- Function: the moving half of a small hinge that lets an exoskeleton's shank tilt 10 degrees each way while it passes the knee's full torque.
- Datum: pin axis, and the mounting plane 6.5 mm behind it.
- Pin: 6 mm, held in a fork 30 mm wide inside. The fork's prongs are rounded at 6 mm about the axis.
- Bushes: two flanged ones, 6 x 8 x 8, flange 12 x 1, for an 8 H7 bore.
- Shank side: a 6 mm aluminium plate on the mounting plane, with two M5 countersunk screws 15 mm from the axis and 30 mm apart, entered from the pin's side.
- Two fingers of that plate stand beside the leaf, 44.4 mm apart.
- Load: 30 N m in the mounting plane, across the pin.
- Dry rooms, skin nearby.
- 10 a year.

The torque tries to twist the leaf off its pin, so the bushes sit as far apart as the fork allows. A 27.9 mm knuckle, two 1 mm flanges and 0.1 mm of float fill the 30 mm. The middles of their 7 mm seats in the knuckle are then 20.9 mm apart, and each carries 30 / 0.0209 = 1,440 N.

Round the 8 mm bore the walls are 2 and 2.5 mm thick. Each bush sits 7 mm deep in the bore, so that is 1,440 / (7 x 4.5) = 46 MPa, far below what 7075-T6 holds. The leaf is milled from a block, the bore is reamed, and the surface is anodised with the bore plugged: a film of 0.01 mm would narrow it by about as much, and H7 allows only 0.015 mm. Skin is near, and a sharp milled edge could cut it, so the plate's edges are broken by 0.3 mm on both faces. On the mounting plane the chamfer runs on along the knuckle's ends, and stops 0.2 mm short of the 12 mm flanges. Otherwise these ends stay square as seats for the flanges, which lie flush with the knuckle's round on the pin's side. Before the leaf is anodised, the ends are deburred by hand, and the short necks in the hollow between prongs and plate are broken by 0.3 mm with a file on the pin's side.

The knuckle runs into the 6 mm plate with a 3 mm radius in section and 2.5 mm in plan, because the bending peaks there. The plate's edge stays 8.5 mm from the axis beside the knuckle, clear of the prongs. Its 44 mm width fits between the fingers. The screw holes are countersunk on the pin's side, so the heads lie flush.

CAD program (FreeCAD, mm):

```python
"""Hinge lower leaf. The knee's torque passes through the two bushes at the ends of its knuckle. Z = 0 is the mounting plane, and the pin's axis runs along Y at Z = 6.5."""

import math
import FreeCAD as App
import Part
from FreeCAD import Vector

EDGE = 0.3  # chamfer at the ends of the bore and on the plate's edges
HINGE = 50
HINGE_W = 44
HINGE_T = 6
HINGE_PITCH = 30
KNUCKLE_R, HINGE_RISE, FORK_GAP, LEAF_EDGE, LEAF_HOLE, SINK_M5 = 6, 6.5, 30, 8.5, 5.3, 11.2  # the pin lies HINGE_RISE above the leaves' backs
KNUCKLE_ROOT, LEAF_FILLET, LEAF_CORNER = 3, 2.5, 2  # the radii where a knuckle runs into its leaf, in section and in plan, and at the leaf's corners
BUSH, BUSH_FLANGE, BUSH_FLOAT = (6, 8, 8), (12, 1), 0.1  # ISO 3547: the bush is oversize for an H7 seat
KNUCKLE_W = FORK_GAP - 2 * BUSH_FLANGE[1] - BUSH_FLOAT


def arc(x, y, r, *angles):
    return [Vector(x + r * math.cos(math.radians(a)), y + r * math.sin(math.radians(a)), 0) for a in angles]


def joined(runs):
    """The wire through arcs (three points) and corners (one point), with straight lines between them."""
    edges = []
    for run, following in zip(runs, runs[1:] + runs[:1]):
        if len(run) == 3:
            edges.append(Part.Arc(*run).toShape())
        if run[-1].distanceToPoint(following[0]) > 1e-6:
            edges.append(Part.LineSegment(run[-1], following[0]).toShape())
    return Part.Wire(edges)


def slab(wire, z0, z1):
    solid = Part.Face(wire).extrude(Vector(0, 0, z1 - z0))
    solid.translate(Vector(0, 0, z0))
    return solid


LOWER_LEAF = [(HINGE_PITCH / 2, -HINGE_PITCH / 2), (HINGE_PITCH / 2, HINGE_PITCH / 2)]
ROOT_X = math.sqrt((KNUCKLE_R + KNUCKLE_ROOT) ** 2 - (HINGE_T + KNUCKLE_ROOT - HINGE_RISE) ** 2)  # where a knuckle's root runs out on its leaf
near, far, out = LEAF_EDGE + LEAF_CORNER, HINGE / 2 - LEAF_CORNER, HINGE_W / 2 - LEAF_CORNER


def leaf_outline():
    """In plan, with the pin along Y: the knuckle runs past its end, which the section then rounds."""
    r = LEAF_FILLET
    half = [
        arc(far, out, LEAF_CORNER, 0, 45, 90),
        arc(near, out, LEAF_CORNER, 90, 135, 180),
        arc(LEAF_EDGE - r, KNUCKLE_W / 2 + r, r, 0, -45, -90),
        [Vector(-KNUCKLE_R - 1, KNUCKLE_W / 2, 0)],
    ]
    return joined(half + [[Vector(p.x, -p.y, 0) for p in run[::-1]] for run in half[::-1]])


def tapered(z):
    r = LEAF_CORNER + HINGE_T - EDGE - z
    wire = joined([
        arc(near, -out, r, 180, 225, 270),
        arc(far, -out, r, 270, 315, 360),
        arc(far, out, r, 0, 45, 90),
        arc(near, out, r, 90, 135, 180),
    ])
    wire.translate(Vector(0, 0, z))
    return wire


bore = BUSH[1]
width = KNUCKLE_W

end, root = HINGE / 2 + 1, HINGE_T + KNUCKLE_ROOT
meet = math.degrees(math.atan2(root - HINGE_RISE, ROOT_X))
section = slab(joined([
    arc(0, KNUCKLE_R, KNUCKLE_R, 180, 225, 270),
    [Vector(end, 0, 0)],
    [Vector(end, HINGE_T, 0)],
    arc(ROOT_X, root, KNUCKLE_ROOT, 270, 240, 180 + meet),
    arc(0, HINGE_RISE, KNUCKLE_R, meet, 90, 180),
]), -HINGE / 2, HINGE / 2)
section.rotate(Vector(0, 0, 0), Vector(1, 0, 0), 90)

# What the chamfer takes off the plate's edges on the pin's side; it ends just short of the knuckle's necks.
neck = KNUCKLE_W / 2 + LEAF_FILLET + EDGE
around_plate = [(LEAF_EDGE - 1, -HINGE_W / 2 - 1), (end, -HINGE_W / 2 - 1), (end, HINGE_W / 2 + 1), (LEAF_EDGE - 1, HINGE_W / 2 + 1), (LEAF_EDGE - 1, neck), (near, neck), (near, -neck), (LEAF_EDGE - 1, -neck)]
rim = slab(joined([[Vector(x, y, 0)] for x, y in around_plate]), HINGE_T - 2 * EDGE, HINGE_T + EDGE)
rim = rim.cut(Part.makeLoft([tapered(HINGE_T - 3 * EDGE), tapered(HINGE_T + 2 * EDGE)], True, True))

leaf = slab(leaf_outline(), 0, HINGE_RISE + KNUCKLE_R + 1)
leaf = leaf.makeChamfer(EDGE, [e for e in leaf.Edges if e.BoundBox.ZMax < EDGE / 2])
leaf = leaf.common(section)
leaf = leaf.cut(rim)

leaf = leaf.cut(Part.makeCylinder(bore / 2, width, Vector(0, -width / 2, HINGE_RISE), Vector(0, 1, 0)))
for way in (-1, 1):
    leaf = leaf.cut(Part.makeCone(bore / 2 + EDGE, bore / 2, EDGE, Vector(0, way * width / 2, HINGE_RISE), Vector(0, -way, 0)))

sink = (SINK_M5 - LEAF_HOLE) / 2
for x, y in LOWER_LEAF:
    leaf = leaf.cut(Part.makeCylinder(LEAF_HOLE / 2, HINGE_T, Vector(x, y, 0)))
    leaf = leaf.cut(Part.makeCone(LEAF_HOLE / 2, SINK_M5 / 2, sink, Vector(x, y, HINGE_T - sink)))

result = leaf.removeSplitter()
Part.show(result)
```
